The face of a serving robot's head needs a dark pane that hides the electronics behind it but doesn't spoil the camera's picture.

It goes into a recess in the head's front, which is part of a cylinder of 85 mm outer radius with an upright axis. The recess is an oval, 88.6 mm wide along the curve and 39.6 mm high, with end radii of 16.8 mm. It reaches 21.3 mm above the ends' centreline and 18.3 mm below it. It is 2.2 mm deep, with a ledge 2.8 mm wide all round to bond on. The pane should lie flush.

Behind it sit a wide-angle camera lens on the middle line, 5.5 mm below the ends' centreline, its tip 5 mm behind the face and its 8 mm glass 1 mm further in, and a 3 mm green lamp 32 mm to the left as one faces the robot, measured along the curve, 1.5 mm below that centreline. Indoor light, daily wiping. Ten a year.

Smoked acrylic hides what is behind it and still looks like glass. The pane curves one way only, so it can be laser-cut flat from 2 mm sheet and bent hot over a simple form. No mould is needed.

The outline is the recess less 0.3 mm all round: 88 × 39 mm, with end radii of 16.5 mm. At 2 mm the sheet leaves 0.2 mm for adhesive on the ledge, and its outer face comes flush at a radius of 85 mm.

Tinted acrylic would darken the picture, so the lens looks through a 20 mm hole. A 12 mm hole is too small for a wide-angle lens: with 8 mm glass 6 mm behind the face, the whole glass sees clear only 18° to each side, and the dark rim spoils the picture's edges. The 20 mm hole clears 45° to each side and just reaches the ledge, which backs the 2.5 mm strip of pane left below it; a lens with a wider view must also sit nearer the pane. The lens's barrel is only 14 mm across, so the hole alone would show the camera's board through a 3 mm gap all round. The designer of the head's base, which carries the camera, is therefore asked for a ring of thin matt black plastic, 14 mm inside and 26 mm outside, glued round the barrel level with its tip; there it hides the board and stays out of the picture. The lamp has a 3.2 mm hole of its own, through which its green shows clearly. Both holes are cut in the flat with the outline, so they sit true to it; their places are measured along the curve for that reason.

CAD program (CadQuery, mm):

```python
"""Visor. The robot's front is -y and z is up; the face's axis stands at x = 0, y = 23, and the ends' centreline lies at z = 21.5."""

import math
import cadquery as cq

FACE_Y = -62
FACE_R = 85
VISOR_W, VISOR_END, VISOR_BROW, VISOR_CHIN = 88, 16.5, 21, 18  # an oval: width, radius of its ends, height above and below them
VISOR_Z = 21.5
VISOR_T = 2
VISOR_MID = FACE_R - VISOR_T / 2
LENS_Z = 16
LENS_HOLE = 20  # clears 45 degrees to each side of the lens, and just reaches the ledge
LED_AT = (-32, 20)
LED_HOLE = 3.2


def rolled(outline, radius):
    """A flat outline as it lies in a sheet rolled to that radius about z: a solid whose sides are square to the sheet."""
    near = radius * math.cos(outline.BoundingBox().xmax / radius) - 8
    count = 10
    wires = []
    for depth in (near, radius + 8):
        edges = []
        for edge in outline.Edges():
            flat_points = [edge.positionAt(k / count) for k in range(count + 1)]
            points = [cq.Vector(depth * math.tan(p.x / radius), -depth, p.y) for p in flat_points]
            edges.append(cq.Edge.makeSpline(points, parameters=list(range(count + 1))))
        wires.append(cq.Wire.assembleEdges(edges))
    return cq.Workplane(obj=cq.Solid.makeLoft(wires, True))


def visor_flat():
    """Arcs that run into each other."""
    centre = VISOR_W / 2 - VISOR_END
    brow_lean, chin_lean = (2 * math.atan((high - VISOR_END) / centre) for high in (VISOR_BROW, VISOR_CHIN))
    a, top = centre + VISOR_END * math.sin(brow_lean), VISOR_Z + VISOR_END * math.cos(brow_lean)
    b, low = centre + VISOR_END * math.sin(chin_lean), VISOR_Z - VISOR_END * math.cos(chin_lean)
    return (
        cq.Workplane("XY")
        .moveTo(-a, top)
        .threePointArc((0, VISOR_Z + VISOR_BROW), (a, top))
        .threePointArc((VISOR_W / 2, VISOR_Z), (b, low))
        .threePointArc((0, VISOR_Z - VISOR_CHIN), (-b, low))
        .threePointArc((-VISOR_W / 2, VISOR_Z), (-a, top))
        .close()
        .val()
    )


def on_visor(u, z):
    """A plane on the visor's front that looks outward; u runs along the sheet from the front toward +x."""
    angle = u / VISOR_MID
    out = cq.Vector(math.sin(angle), -math.cos(angle), 0)
    return cq.Plane(out * FACE_R + cq.Vector(0, FACE_Y + FACE_R, z), (0, 0, 1), out)


visor = (
    cq.Workplane("XY")
    .center(0, FACE_Y + FACE_R)
    .circle(FACE_R)
    .circle(FACE_R - VISOR_T)
    .extrude(VISOR_Z + 2 * VISOR_BROW)
    .intersect(rolled(visor_flat(), VISOR_MID).translate((0, FACE_Y + FACE_R, 0)))
)
for place, d in (((0, LENS_Z), LENS_HOLE), (LED_AT, LED_HOLE)):
    visor = visor.cut(cq.Workplane(on_visor(*place)).circle(d / 2).extrude(-2 * VISOR_T))

result = visor
```
